Each of a cleaning robot's two drive wheels needs a tread that grips smooth wet floors and pulls itself over the square edge of a 16 mm threshold. It sits on an ABS hub whose rim is 20 mm wide and slightly crowned, 60 mm across in the middle and 59.7 at the edges, and its rolling radius must be 35 mm, since the axle stands that high. The wheel arch leaves a radius of 37 mm and a width of 22 mm. A wheel normally bears 11 N, and passes 0.25 N m, with peaks of 0.75. The yearly need is 60,000.

Grip and a lasting hold on the hub decide this part. TPE moulded straight over the ABS rim needs no glue and can't creep round under torque as a loose ring could. The rim shuts off both mould halves, which part along the middle of the tread.

A closed band 3 mm thick covers the rim. On it stand 18 lugs, 7 mm long round the tread and 2 mm high. The grooves between them run right across and are about 5 mm wide, so a threshold's edge can enter one and be hooked; a 16 mm step meets the tyre too steeply for friction alone.

At the peak torque a single lug may carry 0.75 N m / 35 mm = 21 N. Over its foot of 7 × 20 mm that is 0.15 MPa of shear, which soft TPE bears. Band and lugs slope slightly from the middle to both sides for release.

CAD program (build123d, mm):

```python
"""Tyre. Its grooves run right across, so that they hook a threshold's edge."""

from build123d import *

TALL_DRAFT = 0.6
SIDES = (-1, 1)  # the two ways along the wheel's axis, z, from the middle of the tread
WHEEL_R, WHEEL_W, HUB_R, TREAD_R, LUGS = 35, 20, 30, 33, 18


def outline(*corners):
    """A polygon; a corner (x, y, r) is rounded."""
    with BuildSketch() as s:
        Polygon(*[c[:2] for c in corners], align=None)
        for x, y, r in (c for c in corners if len(c) == 3):
            fillet(s.vertices().sort_by_distance((x, y, 0))[0], r)
    return s.sketch


def prism(sketch, z0, z1, draft=0, on=Plane.XY):
    """The sketch, true at z0, drawn to z1 and narrowing by the draft angle."""
    solids = []
    for face in sketch.faces():
        solid = Solid.extrude(face.moved(Pos(0, 0, z0)), (0, 0, z1 - z0))
        if draft:
            sides = [f for f in solid.faces() if abs(f.normal_at().Z) < 0.01]
            solid = solid.draft(sides, Plane((0, 0, z0), z_dir=(0, 0, z1 - z0)), draft)
        solids.append(solid.moved(on.location))
    return Part(solids)


def turned(corners, start=0, end=360):
    """A section of (r, z) corners revolved about z, from one bearing to another."""
    section = outline(*corners).face().moved(Plane.XZ.location).rotate(Axis.Z, 180 + start)
    return Solid.revolve(section, end - start, Axis.Z)


def pad(sketch, z0, z1, draft=0, on=Plane.XY):
    add(prism(sketch, z0, z1, draft, on))


half = WHEEL_W / 2
with BuildPart() as p:
    add(turned([(HUB_R - 0.15, -half), (TREAD_R - 0.2, -half), (TREAD_R, 0), (TREAD_R - 0.2, half), (HUB_R - 0.15, half), (HUB_R, 0)]))
    with BuildSketch() as lugs:
        with PolarLocations(TREAD_R + 1, LUGS, start_angle=-90):
            Rectangle(6, 7)
        Circle(WHEEL_R, mode=Mode.INTERSECT)
    for way in SIDES:
        pad(lugs.sketch, 0, way * half, TALL_DRAFT)

result = p.part
```
